One blade of a two-blade folding propeller that turns anticlockwise seen from above. Each rotor should lift 33 N at 5,000 rpm and 65 N at 7,000, with a pitch near 200 mm.

Datum: the motor shaft. The blade pivots 24 mm out on a 5 mm screw shoulder, between two hub plates 7 mm apart, with a 0.5 mm washer on each side. A 6 mm sleeve stands between the plates 9 mm out, on the line to the pivot, and the blade must swing past it to at least 90° each way. The next rotor leaves room for a tip radius of 240 mm.

Spin opens the blade; it is folded by hand for transport. It meets pesticide mist, water and sun. 2,400 a year of this hand.

At 2,400 a year a twisted, cambered blade belongs in an injection mould. Glass-filled nylon gives the stiffness and survives knocks.

The root is a 20 mm disc, 6 mm thick, which fills the space between the washers and clears the sleeve by 2 mm as it swings. Its bore is 5.1 mm. The tip lies at 228 mm. The chord grows to 48 mm at radius 100 and falls to 12 at the tip. The angle falls from 22° at radius 72 to 8° at the tip, which holds the pitch near 200 mm over the outer blade.

Pull is about 0.026 kg × 0.11 m × 733² = 1.5 kN at 7,000 rpm. At radius 36, where the blade is 23 × 5 mm, lift adds 32.5 N × 129 mm = 4.2 N m. The profile has 85 mm² and a section modulus of about 50 mm³ there, so pull gives 18 MPa, and lift would give 83 if the blade stayed straight. But it bends up until the pull carries most of the lift. With a modulus of 6,000 N/mm² when damp and a second moment of area of 127 mm⁴, the root keeps about 32.5 N × √(6,000 × 127 / 1,500) mm = 0.7 N m, or 15 MPa, which makes about 33 MPa together.

Damp material breaks at about 110 MPa in a single pull, and at much less under repeated load or in hot sun, so damp, warm blades must pass a spin test above 7,000 rpm before flight.

The part in FreeCAD (millimetres):

```python
"""Blade CCW."""

import math
import FreeCAD as App
import Part
from FreeCAD import Vector

BLADE_PIVOT, BLADE_ROOT_D, BLADE_ROOT_T = 24, 20, 6
BLADE_HOLE = 5.1
BLADE = [  # radius, chord seen from above, thickness, angle, sweep: 18 x 8 inch, 33 N at 5000 rpm and 65 N at 7000
    (26, 17, 5, 0, 0), (36, 23, 5, 4, 0), (52, 35, 4.4, 17, 0), (72, 45, 3.9, 22, 0), (100, 48, 3.6, 18, 0),
    (130, 45, 3.2, 14, 0), (160, 39, 2.8, 11.5, 0), (190, 31, 2.3, 9.5, 0.5), (214, 23, 1.9, 8.5, 2), (228, 12, 1.6, 8, 5)]
BLADE_EDGE, BLADE_CAMBER = 0.9, 0.0018  # camber: share of the chord for each degree of the angle


def blade_section(chord, thickness, angle, sweep, hand):
    """Points from the trailing edge over the back, round the nose and along the face; a cambered section with a blunt tail."""
    points = []
    for k in range(-8, 9):
        u = (1 - math.cos(k * math.pi / 8)) / 2
        half = 5 * (thickness - BLADE_EDGE / 2) * (0.2969 * math.sqrt(u) - 0.126 * u - 0.3516 * u ** 2 + 0.2843 * u ** 3 - 0.1036 * u ** 4) + BLADE_EDGE / 2 * math.sqrt(u)
        y = chord * (0.5 - u)
        camber = chord * angle * BLADE_CAMBER * 4 * u * (1 - u)
        points.append((hand * (y - sweep), BLADE_ROOT_T / 2 + y * math.tan(math.radians(angle)) + camber + (half if k < 0 else -half)))
    return points


def blade(hand):
    """Origin on its pivot, under the root; hand 1 lifts when it turns anticlockwise, seen from above."""
    sections = []
    for radius, *row in BLADE:
        points = [Vector(radius - BLADE_PIVOT, y, z) for y, z in blade_section(*row, hand)]
        spline = Part.BSplineCurve()
        spline.interpolate(points)
        sections.append(Part.Wire([spline.toShape(), Part.makeLine(points[-1], points[0])]))
    part = Part.makeLoft(sections, True, False, False, 8)
    part = part.fuse(Part.makeCylinder(BLADE_ROOT_D / 2, BLADE_ROOT_T)).removeSplitter()
    return part.cut(Part.makeCylinder(BLADE_HOLE / 2, BLADE_ROOT_T + 2, Vector(0, 0, -1)))


result = blade(1)
Part.show(result)
```
